Each breaker handle is crossed by two of these: one anchors the pair of springs that snap the contacts over, and the other slides on the edge of a hardened steel cradle, 2 mm thick, to reset it after a trip. The handle's plastic cheeks are about 20.7 mm apart inside and 25 mm over the outside, have 3.1 mm holes, and swing between steel plates only 0.2 mm away on either side. The springs, 5.8 mm across with hooks of 1 mm wire, pull 49 N each at 7.3 mm to either side of the middle and must not rub on the cheeks, their hooks turn on the pin at every switching, the board stands beside a vibrating compressor, and 78,000 are used a year.

Hooks that turn under load and a hard edge that slides along call for a hard skin on a tough core, so the pin is of case-hardening steel. It is 3 mm thick and is bonded into the 3.1 mm holes.

Two turned grooves, 1 mm wide and 0.25 mm deep, hold the hooks 7.3 mm from the middle. At the pin's surface, 0.25 mm above the groove's floor, the round wire is only 0.87 mm wide, so it reaches the floor and has 0.07 mm of play to each side. On a plain pin a spring could wander outward and rub, since it runs about 0.15 mm from the cheek. Grooves 1.2 mm wide would not prevent this, for their play of 0.17 mm would take up the whole gap. In grooves of 1 mm the spring stays about 0.08 mm clear.

The grooves leave a 2.5 mm core. A spring pulls about 4 mm from the middle of its support, so the stress is 49 x 4 / 1.53 mm³ = 128 MPa.

At 24 mm long, the pin ends 0.5 mm inside each cheek's outer face and cannot scrape the steel plates. The reset pin needs no grooves, but one shape for both avoids a second part.

CAD program (CadQuery, mm):

```python
"""Handle pin."""

import cadquery as cq

SIDES = (1, -1)
PIN_D = 3
HANDLE_PIN_L = 24
HOOK_GROOVE = (2.5, 1)
MAIN_SPRING_Z = 7.3
length = HANDLE_PIN_L
grooved = True

pin = (
    cq.Workplane("XY")
    .circle(PIN_D / 2)
    .extrude(length / 2, both=True)
    .faces("<Z or >Z")
    .edges()
    .chamfer(0.3)
)
if grooved:
    grooves = (
        cq.Workplane("XZ")
        .pushPoints([(PIN_D / 2, s * MAIN_SPRING_Z) for s in SIDES])
        .rect(PIN_D - HOOK_GROOVE[0], HOOK_GROOVE[1])
        .revolve(360, (0, 0, 0), (0, 1, 0))
    )
    pin = pin.cut(grooves)

result = pin
```
